Design a hand knob for the friction joints of a sprung arm. It turns on an M4 bolt whose end stands 5.9 mm out of a wave washer; take that washer's outer face as datum. A bought brass insert gives the thread: M4, hexagonal, 7 mm across flats and 7 mm long, with a waist.

Watch the spring. With the arm low, a 10 mm coil passes beside the knob. Its surface comes to 8 mm from the bolt's axis and fills the space up to 12.6 mm above the datum. Above that you have free room.

The user sets up to 320 N of squeeze, about 0.26 N m, with thumb and finger. The setting must not relax over months. Two to an arm, 100,000 a year.

The spring decides the shape: a slim hub beside it and wings above it. The hub is 11.5 mm in diameter at its foot and about 12 mm beside the spring, which leaves 2 mm. It is 20 mm tall, and the wings fill only its top 7 mm. They start 13.5 mm above the washer, 0.9 mm clear of the coil.

The wings span 26 mm. Thumb and finger press near the middle of each, about 19 mm apart, so 0.26 N m takes about 14 N on each, which is still an easy pinch.

PA6 is tough enough for thin wings and is moulded round the brass insert, whose hexagon and waist lock it against turning and pulling out. The insert stands 0.5 mm proud of the hub, so brass bears on the washer and the nylon can't creep and loosen the setting.

Above the insert the hub is hollow, 8.2 mm in bore. That keeps the wall near 1.7 mm all the way up. Draft is 1 degree on the hub and 3 on the wings.

The model, in FreeCAD:

```python
"""Wing knob. Its origin is the middle of the hub's foot, 0.5 mm above the washer's outer face; z points away from the washer."""

import FreeCAD as App
import Part
from FreeCAD import Vector
from math import cos, radians, sin, tan

DRAFT = 1
PIVOT_HOLE = 4.2
WING_SPAN, WING_H, WING_T, HUB_D, HUB_L, HUB_BORE = 26, 7, 3.5, 11.5, 20, 8.2
NUT_L = 7
NUT_PROUD = 0.5

Z = Vector(0, 0, 1)


def lean(height, angle=DRAFT):
    return height * sin(radians(angle))


def drafted(diameter, height):
    """A round body about z that widens upwards by the draft."""
    r = diameter / 2
    return Part.makeCone(r, r + lean(height), height)


def make_wing_knob_nut():
    """A hexagon insert M4 with a waist, after DIN 16903."""
    foot = Vector(0, 0, NUT_L / 2 - 1)
    waist = Part.makeCylinder(5, 2, foot).cut(Part.makeCylinder(2.9, 2, foot))
    r = 7 / 2 / cos(radians(30))
    corners = [
        Vector(r * cos(radians(a)), r * sin(radians(a)), 0)
        for a in range(0, 360, 60)
    ]
    hexagon = Part.Face(Part.makePolygon(corners + corners[:1]))
    return (
        hexagon.extrude(Vector(0, 0, NUT_L))
        .cut(Part.makeCylinder(2, NUT_L))
        .cut(waist)
    )


def make_wings():
    """A bar with round ends that narrows downwards from the top of the hub."""
    top = WING_T / 2
    low = top - WING_H * tan(radians(3 * DRAFT))
    x = WING_SPAN / 2 - top
    z = HUB_L - WING_H
    section = Part.makePolygon([
        Vector(-x, -low, z),
        Vector(-x, low, z),
        Vector(-x, top, HUB_L),
        Vector(-x, -top, HUB_L),
        Vector(-x, -low, z),
    ])
    bar = Part.Face(section).extrude(Vector(2 * x, 0, 0))
    end = Part.makeCone(low, top, WING_H, Vector(0, 0, z), Z, 180)
    end = end.rotated(Vector(0, 0, 0), Z, -90).translated(Vector(x, 0, 0))
    return bar.multiFuse([end, end.rotated(Vector(0, 0, 0), Z, 180)])


wings = make_wings()

knob = (
    drafted(HUB_D, HUB_L)
    .fuse(wings)
    .removeSplitter()
    .cut(make_wing_knob_nut().translated(Vector(0, 0, -NUT_PROUD)))
    .cut(drafted(HUB_BORE, HUB_L).translated(Vector(0, 0, NUT_L - NUT_PROUD)))
    .cut(Part.makeCylinder(PIVOT_HOLE / 2, HUB_L))
    .removeSplitter()
)

result = knob
Part.show(result)
```
